Inside a screw jack this wheel turns the lifting screw and also passes on its whole load. Take the middle of its teeth as height zero.

- Worm: steel, four starts, right-handed, normal module 2.5, 24 mm pitch diameter, 29 outside, 17.75 root, crossing at 90° with 45 mm centres. The ratio is 6:1.
- Screw: 21.98 mm seat. Its 32 mm shoulder bears down at +36 and a 38 mm locknut clamps at -26. A 6 x 6 x 45 key, centred at +8, stands 2.5 mm proud.
- Bearings: two taper rollers of 40 mm bore, 19 mm wide, backs at +9 and -9.
- Chamber: 82 mm across.

Load is 45 kN along the axis either way at rest, and 30 kN with about 90 Nm when turning. At 30 kN the wheel settles by about 0.25 mm, and the teeth must keep some play. It runs in grease. Our hobber feeds only along the axis. We need 2,000 a year.

The teeth slide on steel and the hub carries 45 kN, so I use aluminium bronze. The screw's shoulder presses on a ring from 23 to 31.5 mm, less the keyway: 45,000 / 350 mm² = 129 N/mm², which this bronze takes.

The blank is turned from cast tube. Both hubs are 40.02 mm for a press fit in the bearings, and the 18 mm rim gives each bearing its shoulder. The keyway is broached right through, 2.8 mm deep, which leaves 0.3 mm over the key.

An axial hobber leaves teeth that touch the worm at a point. These are throated to touch along lines, so they are milled on five axes and polished. That is slow and makes the wheel dear. The 24 teeth are 72.5 mm across, and the throat has a 9.5 mm radius, 0.6 mm clear of the worm's root.

Backlash is 0.25 mm. Each flank also falls away by 0.1 mm toward the face where the worm enters, so some play remains when the wheel settles.

CAD program (CadQuery, mm):

```python
"""Worm wheel."""

import cadquery as cq
from math import acos, asin, atan2, cos, hypot, pi, radians, sin, sqrt, tan

BREAK = 0.5
CHAMFER = 1
THRUST_GRIP = 0.02
CENTRES, WORM_Z = 45, 48
MODULE, STARTS, TEETH, WORM_PITCH_D = 2.5, 4, 24, 24
HELIX = asin(STARTS * MODULE / WORM_PITCH_D)
WHEEL_PITCH_D = TEETH * MODULE / cos(HELIX)
WHEEL_D, WHEEL_W, THROAT_R, WHEEL_ROOT_D = 72.5, 18, WORM_PITCH_D / 2 - MODULE, WHEEL_PITCH_D - 2.5 * MODULE
WORM_ROOT_D = WORM_PITCH_D - 2.5 * MODULE
WORM_LEAD = pi * WORM_PITCH_D * tan(HELIX)
WORM_ANGLE, WORM_ROOT_W, BACKLASH = 44, 2.1, 0.25  # in the thread's axial section
ROUND_ROOT_H = 0.9  # the wheel's gaps end in an arc this deep
ENTRY_RELIEF = 0.1  # each flank falls away toward the face where the worm enters, so the teeth keep their play as the load sinks the wheel into its bearing
THRUST_BEARING_BORE = 40  # 32008 X, C 64.7 kN, C0 71 kN: 15 km of lift at full load
SHOULDER_Z = 84
SEAT_D = 22
SEAT_L = 62
WHEEL_KEY = 6
HUB_KEYWAY = 2.8
HUB_TOP, HUB_END = SHOULDER_Z - WORM_Z, SHOULDER_Z - WORM_Z - SEAT_L


def turned(outline):
    """Revolves a half section of (diameter, z) points about Z."""
    return (
        cq.Workplane("XZ")
        .polyline([(d / 2, z) for d, z in outline])
        .close()
        .revolve(360, (0, 0, 0), (0, 1, 0))
    )


WHEEL_MOUTH = [(SEAT_D + 2 * BREAK, HUB_TOP), (SEAT_D, HUB_TOP - BREAK)]


def wheel_side(end):
    """Half section from a hub's end to the rim: lead-in, the cone's seat, shoulder."""
    seat, face = THRUST_BEARING_BORE + THRUST_GRIP, WHEEL_W / 2
    side = [(THRUST_BEARING_BORE - 2 * BREAK, abs(end)), (seat, abs(end) - CHAMFER), (seat, face), (WHEEL_D - 2 * CHAMFER, face), (WHEEL_D, face - CHAMFER)]
    return [(d, z if end > 0 else -z) for d, z in side]


def flank_point(root, radius, z, side):
    """Rolls the worm's thread through the wheel at this radius and height, and finds how far round it reaches."""
    play = BACKLASH / 2 + ENTRY_RELIEF * max(side * z / (WHEEL_W / 2), 0) ** 2
    reached = []
    for step in range(-40, 41):
        angle = acos(root / radius) * step / 40
        y = CENTRES - radius * cos(angle)
        groove = WORM_ROOT_W + (2 * hypot(y, z) - WORM_ROOT_D) * tan(radians(WORM_ANGLE / 2))
        flank = WORM_LEAD * atan2(z, y) / (2 * pi) + side * ((WORM_LEAD / STARTS - groove) / 2 + play)
        reached.append(angle + (flank - radius * sin(angle)) / (WHEEL_PITCH_D / 2))
    reach = max(reached) if side > 0 else min(reached)
    return radius * cos(reach), radius * sin(reach)


def tooth_gap():
    """The throated gap between two teeth, on +X: its flanks touch the worm along lines."""
    sections = []
    for z in (WHEEL_W * k / 11 for k in range(-6, 7)):
        root = CENTRES - sqrt((CENTRES - WHEEL_ROOT_D / 2) ** 2 - z ** 2)
        foot_r = root + ROUND_ROOT_H
        radii = [foot_r + (WHEEL_D / 2 + BREAK - foot_r) * k / 8 for k in range(9)]
        left, right = ([flank_point(root, r, z, side) for r in radii] for side in (1, -1))
        middle = atan2(left[0][1] + right[0][1], left[0][0] + right[0][0])
        section = (
            cq.Workplane("XY", origin=(0, 0, z))
            .spline(left, parameters=range(9))
            .lineTo(*right[-1])
            .spline(right[::-1], parameters=range(9))
            .threePointArc((root * cos(middle), root * sin(middle)), left[0])
            .wire()
        )
        sections.append(section.val())
    return cq.Solid.makeLoft(sections)


gap = tooth_gap()
gaps = [gap.moved(cq.Location((0, 0, 0), (0, 0, 1), (360 * k + 180) / TEETH)) for k in range(TEETH)]
throat = cq.Workplane("XZ").moveTo(CENTRES, 0).circle(THROAT_R).revolve(360, (0, 0, 0), (0, 1, 0))
keyway = cq.Workplane("XY").box(SEAT_D / 2 + HUB_KEYWAY, WHEEL_KEY, 2 * SEAT_L, centered=(False, True, True))

wheel = turned([(SEAT_D, HUB_END), *wheel_side(HUB_END), *reversed(wheel_side(HUB_TOP)), *WHEEL_MOUTH]).cut(throat)
wheel = cq.Workplane(obj=wheel.val().cut(*gaps)).cut(keyway)

result = wheel
```
